Please design the underside of a towed ball launcher: it closes the body, stands on two feet and holds a slide-in battery. Datum: the floor under the aiming axis; x right, y back, z up.

- Frame plate: underside z = 33, M4 nuts at (±26, -44), (±96, 48), (±84, 184).
- Gears under it sweep down to z = 18 within |x| 70, y -15 to 110.
- Rubber feet, 32 across and 10 high, at (±58, -29), up to 90 N each.
- Shells: 288 wide, front y = -86; between the road wheels a tail, |x| 106, runs to y = 230. Their lower edge runs through (y, z) = (-110, 20), (62, 37), (120, 73), (260, 73).
- Axles with 16.2 mm collars: y = 204, z = 65. Their road wheels are 130 across and stand from |x| = 110 to 140.
- Battery: 140 wide, underside z = 18, y 124 to 226, leaves backward without tools. A barb under it, 30 wide and 1.5 deep, ends at y = 214.

Dry courts, knocks. 3,000 a year.

A wide tub with posts, rails and a spring latch is one moulding. Glass-filled polypropylene is tough against knocks and lets the latch flex.

Walls and floor are 3 mm, with the floor's inside at z = 13, 5 mm under the gears. Six 13 mm posts rise to the plate. They are hollow from below and leave 3 mm under each screw's head. Low ribs stiffen the floor and stay 2 mm under the gears. Each foot has its own screw boss.

Two rails at x = ±50 carry the battery at z = 18, and ribs beside it guide it. Two slits free a tongue 32 mm wide, rooted at y = 178. Its hook stands 1.4 mm up behind the barb. Pressing it clear strains the root by about 1.5 × 3 × 1.4 / 37.3² = 0.45 %, which this material bears again and again.

Notches 17.2 mm wide, open at the top, let the base rise past the axles. The rear wall is cut away for the battery.

The part in CadQuery (millimetres):

```python
"""Base."""

import math
import cadquery as cq

WALL = 3  # shells and base
DRAFT = 1
LARGE = 4.2
LARGE_BOSS = 8.6
CLEAR_M4 = 4.5
BODY = [(0, -81, 300, 80, 140, 1.25, 190), (36, -86, 280, 79, 144, 1.25, 192), (76, -91, 250, 73, 149, 1.35, 195),
        (130, -92, 250, 74, 155, 1.45, 199), (225, -92, 290, 75, 163, 1.5, 206), (330, -86, 210, 77, 165, 1.55, 214),
        (395, -80, 165, 78, 163, 1.72, 217), (440, -74, 138, 86, 158, 2, 218), (490, -67, 118, 94, 147, 2.35, 219)]
BACK_FULLNESS = 2.4
SEAM_Y, SEAM_RAKE = 56, 0.11  # the seam between the shells leans back
LIP_Z, LIP_Y, LIP_R = 225, -62, 137  # higher up, the shells' cheeks are a cone round the launching head, blended into the flanks
CHEEK_SLOPE, CHEEK_BLEND, FAIRING = 0.22, 12, 11
BASE_Z = 10
BASE_RIM = [(-110, 20), (62, 37), (120, 73), (260, 73)]  # y, z of the seam between base and shells
TAIL_X = 106
TAIL_Y = 230
FEET = [(-58, -29), (58, -29)]
BASE_POSTS = [(x * s, y) for x, y in ((26, -44), (96, 48), (84, 184)) for s in (-1, 1)]
AXLE_Y = 204
WHEEL_R = 65
WELL_R = WHEEL_R + 6
FLOOR_Z = 33
BATTERY_W = 140
BATTERY_H = 52
BATTERY_L = 102
BATTERY_Y = 226
BATTERY_Z = 44
BATTERY_CAP = 12
LATCH_W, LATCH_ROOT, LATCH_SLIT, LATCH_BARB = 32, 178, 2, 1.5  # a tongue in the base, pressed down at its end to free the battery


def both_sides(half):
    """A closed outline from its right half."""
    return [*half, *[(-p[0], *p[1:]) for p in reversed(half)]]


def outline(plane, corners):
    """A closed wire on the plane through corners (x, y) or (x, y, radius)."""
    spots = [cq.Vector(*c[:2]) for c in corners]
    runs = []
    for k, (spot, corner) in enumerate(zip(spots, corners)):
        radius = corner[2] if len(corner) > 2 else 0
        if not radius:
            runs.append((spot,))
            continue
        a, b = (spots[k - 1] - spot).normalized(), (spots[(k + 1) % len(spots)] - spot).normalized()
        half = a.getAngle(b) / 2
        leg = radius / math.tan(half)
        runs.append((spot + a * leg, spot + (a + b).normalized() * (radius / math.sin(half) - radius), spot + b * leg))
    wire = cq.Workplane(plane).moveTo(runs[-1][-1].x, runs[-1][-1].y)
    for run in runs:
        wire = wire.lineTo(run[0].x, run[0].y)
        if len(run) > 1:
            wire = wire.threePointArc(run[1], run[2])
    return wire.close()


def oblong(width, height, radius=0, x=0, y=0):
    return [(x + a * width / 2, y + b * height / 2, radius) for a, b in ((-1, -1), (1, -1), (1, 1), (-1, 1))]


def prism(plane, corners, height, taper=0):
    """Extrudes an outline from the plane; with taper it narrows as it goes."""
    return outline(plane, corners).extrude(height, taper=taper)


def lofted(sections):
    """A ruled solid through (plane, corners) pairs."""
    return cq.Workplane(obj=cq.Solid.makeLoft([outline(plane, corners).val() for plane, corners in sections], True))


def round_bar(plane, spots, diameter, depth, flare=0):
    """Round bodies that start on the plane and run behind it, widening by flare degrees a side."""
    root = diameter / 2 + depth * math.tan(math.radians(flare))
    seat = cq.Vector(0, 0, -depth)
    bar = cq.Solid.makeCone(root, diameter / 2, depth, seat) if flare else cq.Solid.makeCylinder(root, depth, seat)
    return cq.Workplane(plane).pushPoints(spots).eachpoint(lambda loc: bar.moved(loc), True)


def holes(plane, spots, diameter, depth, draft=0):
    return round_bar(plane, spots, diameter, depth, -draft)


def bosses(plane, spots, diameter, depth):
    return round_bar(plane, spots, diameter, depth, DRAFT)


def pilots(plane, spots, screw, depth):
    return holes(plane, spots, round(0.82 * screw, 1), depth, 0.55)


def plane_x(x):
    """The plane across X, with (y, z) as its coordinates; it faces along X."""
    return cq.Plane((x, 0, 0), (0, 1, 0), (1, 0, 0))


def plane_y(y):
    """The plane across Y, with (x, z) as its coordinates; it faces against Y."""
    return cq.Plane((0, y, 0), (1, 0, 0), (0, -1, 0))


def plane_z(z, way=1):
    """The plane across Z, with (way * x, y) as its coordinates; it faces way along Z."""
    return cq.Plane((0, 0, z), (way, 0, 0), (0, 0, way))


def spline(poles):
    """The cubic B-spline with these poles and evenly spaced knots, drawn through its points at the knots."""
    points = [(a + b * 4 + c) * (1 / 6) for a, b, c in zip(poles, poles[1:], poles[2:])]
    points[0], points[-1] = poles[0], poles[-1]
    points[1] = poles[1] * (1 / 4) + poles[2] * (7 / 12) + poles[3] * (1 / 6)
    points[-2] = poles[-2] * (1 / 4) + poles[-3] * (7 / 12) + poles[-4] * (1 / 6)
    tangents = [(poles[1] - poles[0]) * 3, (poles[-1] - poles[-2]) * 3]
    return cq.Edge.makeSpline(points, tangents=tangents, parameters=[float(k) for k in range(len(points))], scale=False)


def body_row(z):
    """BODY at any height, on smooth curves through its rows."""
    k = max(i for i in range(len(BODY) - 1) if i == 0 or BODY[i][0] <= z)
    a, b, before, after = BODY[k], BODY[k + 1], BODY[max(k - 1, 0)], BODY[min(k + 2, len(BODY) - 1)]
    h = b[0] - a[0]
    t = (z - a[0]) / h
    rates = [((b[i] - before[i]) / (b[0] - before[0]), (after[i] - a[i]) / (after[0] - a[0])) for i in range(1, len(a))]
    return [(1 + 2 * t) * (1 - t) ** 2 * p + t * t * (3 - 2 * t) * q + h * t * (1 - t) * ((1 - t) * m - t * n) for p, q, (m, n) in zip(a[1:], b[1:], rates)]


def seam_y(z):
    return SEAM_Y + SEAM_RAKE * z


def raw_plan(z, front):
    """Spline poles of the skin at height z, from the middle of the front or back to the right seam."""
    nose, radius, corner, half, full, back = body_row(z)
    seam = seam_y(z)
    if not front:
        turns = [math.radians(a) for a in (90, 84, 72, 58, 45, 32, 19, 8, 0)]
        return [(half * math.cos(t) ** (2 / BACK_FULLNESS) * (t < 1.57), seam + (back - seam) * math.sin(t) ** (2 / BACK_FULLNESS)) for t in turns]

    def face(x):
        return nose + x * x / (2 * radius)

    def flank(y):
        ahead = max(seam - y, 0)
        plain = half - (half - corner) * (ahead / (seam - face(corner))) ** full
        reach = (LIP_R + CHEEK_SLOPE * (y - LIP_Y)) ** 2 - (z - LIP_Z) ** 2
        cheek = math.copysign(math.sqrt(abs(reach)), reach)
        swell = max(cheek - plain, 0) + max(CHEEK_BLEND - abs(plain - cheek), 0) ** 2 / (4 * CHEEK_BLEND)
        fade = min(ahead / 80, 1)
        return min(plain + swell * fade * fade * (3 - 2 * fade), half - 0.03 * ahead)

    x = 100
    for halving in range(16):  # the corner where face and flank meet
        x += math.copysign(25 / 2**halving, flank(face(x)) - x)
    stations = [face(x) + 9 + (seam - face(x) - 9) * k / 7 for k in range(8)]
    return [*[(v, face(v)) for v in (0, 0.3 * x, 0.6 * x, x - 11, x)], *[(flank(y), y) for y in stations]]


def quarter_plan(z, front):
    """The same, faired over the height."""
    weights = {-2: 1, -1: 4, 0: 6, 1: 4, 2: 1}
    plans = [raw_plan(z + FAIRING * k, front) for k in weights]
    return [tuple(sum(w * pole[i] for w, pole in zip(weights.values(), poles)) / 16 for i in (0, 1)) for poles in zip(*plans)]


def half_plan(z, front, inset=0):
    """Poles from seam to seam, inset under the skin."""
    here, above, below = (quarter_plan(z + step, front) for step in (0, 4, -4))
    way, poles = 1 if front else -1, []
    for k, (x, y) in enumerate(here):
        last = k + 1 == len(here)
        sides = [(here[k - 1] if k else (-here[1][0], here[1][1]), (x, y)), ((x, y), (x, y + way) if last else here[k + 1])]
        first, second = (cq.Vector(b[1] - a[1], a[0] - b[0]).normalized() * way for a, b in sides)
        normal = second if last else (first + second).normalized()
        lean = normal.dot(cq.Vector(*above[k]) - cq.Vector(*below[k])) / 8
        poles.append(cq.Vector(x, y, z) - normal * (inset * math.hypot(1, lean) / normal.dot(second)))
    return [cq.Vector(-p.x, p.y, z) for p in poles[:0:-1]] + poles


def whole_plan(z, inset=0):
    return cq.Wire.assembleEdges([spline(half_plan(z, True, inset)), spline(half_plan(z, False, inset)[::-1])])


def wheel_wells(inset):
    radius = WELL_R + inset
    corners = [(AXLE_Y - radius - 1.5, -5), (300, -5), (300, WHEEL_R + radius + 2), (AXLE_Y - radius + 1, WHEEL_R + radius - 1, WELL_R - 8 + inset)]
    return prism(plane_x(TAIL_X - 3 - inset), corners, 80).union(prism(plane_x(inset + 3 - TAIL_X), corners, -80))


def base_skin(inset=0):
    top = BASE_RIM[-1][1] + 3 + inset
    plans = [whole_plan(BASE_Z + inset, 6 + 0.5 * inset), whole_plan(BASE_Z + 6 + 0.5 * inset, 1.5 + 1.1 * inset),
             whole_plan(FLOOR_Z + 3, 0.6 + inset), whole_plan(top, 0.6 + inset)]

    def tail(grow):
        return both_sides([(TAIL_X + grow, 120), (TAIL_X + grow - 1.8, TAIL_Y + grow, 5 + grow)])

    return (
        cq.Workplane(obj=cq.Solid.makeLoft(plans, True))
        .cut(wheel_wells(inset))
        .union(lofted([(plane_z(BASE_Z + inset), tail(-0.2 - inset)), (plane_z(top), tail(1 - inset))]))
    )


def cut_notches(body):
    """For the battery, its latch and the axles."""
    body = body.cut(prism(plane_y(TAIL_Y + 5), both_sides([(BATTERY_W / 2 + 1, sill - 1, 2), (BATTERY_W / 2 + 2.2, 90)]), 12))
    body = body.cut(prism(plane_y(TAIL_Y + 5), oblong(LATCH_W + LATCH_SLIT, 6, y=sill - LATCH_BARB + 2), 12))  # the barb passes 1 over the tongue's end
    for side in (-1, 1):
        slit = oblong(LATCH_SLIT, TAIL_Y + 5 - LATCH_ROOT, 0.9, side * (LATCH_W + LATCH_SLIT) / 2, (TAIL_Y + 5 + LATCH_ROOT) / 2)
        body = body.cut(prism(plane_z(BASE_Z), slit, sill - BASE_Z, -DRAFT))
    notch = [(AXLE_Y - 8.6, WHEEL_R - 9, 8), (AXLE_Y + 8.6, WHEEL_R - 9, 8), (AXLE_Y + 9.2, 90), (AXLE_Y - 9.2, 90)]
    return body.cut(prism(plane_x(-120), notch, 240))


def battery_outline(y):
    inset = abs(y + BATTERY_CAP) * math.tan(math.radians(0.6))
    return plane_y(y), oblong(BATTERY_W - 2 * inset, BATTERY_H - 2 * inset, 6 - inset)


def battery_skin():
    return lofted([battery_outline(y) for y in (-BATTERY_L, -BATTERY_CAP, 0)])


floor = BASE_Z + WALL
sill = BATTERY_Z - BATTERY_H / 2

room = base_skin(WALL).cut(bosses(plane_z(floor + 8), FEET, LARGE_BOSS, 9))
for side in (-1, 1):  # the battery's rails and guides
    room = room.cut(prism(plane_z(floor - 1), oblong(2.2, 96, x=side * 50, y=176), sill - floor + 2, DRAFT))
    room = room.cut(prism(plane_z(floor - 1), oblong(2.4, 96, x=side * (BATTERY_W / 2 + 1.5), y=176), 18, DRAFT))
room = room.cut(prism(plane_z(floor - 1), oblong(LATCH_W - 1, 2.2, y=BATTERY_Y - BATTERY_CAP + 1.3), sill - floor + 0.9, DRAFT))  # the latch's hook
for y in (-15, 20, 121):  # stiffening ribs
    room = room.cut(prism(plane_z(floor - 1), oblong(300, 2, y=y), 4, DRAFT))
room = room.union(battery_skin().translate((0, BATTERY_Y, BATTERY_Z)))

base = (
    base_skin()
    .intersect(prism(plane_x(-200), [*BASE_RIM, (BASE_RIM[-1][0], 0), (BASE_RIM[0][0], 0)], 400))
    .cut(room)
    .union(bosses(plane_z(FLOOR_Z), BASE_POSTS, 13, FLOOR_Z - BASE_Z - 1))
    .cut(holes(plane_z(BASE_Z, -1), BASE_POSTS, 9.2, FLOOR_Z - BASE_Z - WALL, DRAFT))
    .cut(holes(plane_z(FLOOR_Z), BASE_POSTS, CLEAR_M4, WALL))
    .cut(pilots(plane_z(floor + 8), FEET, LARGE, 12))
)

result = cut_notches(base)
```
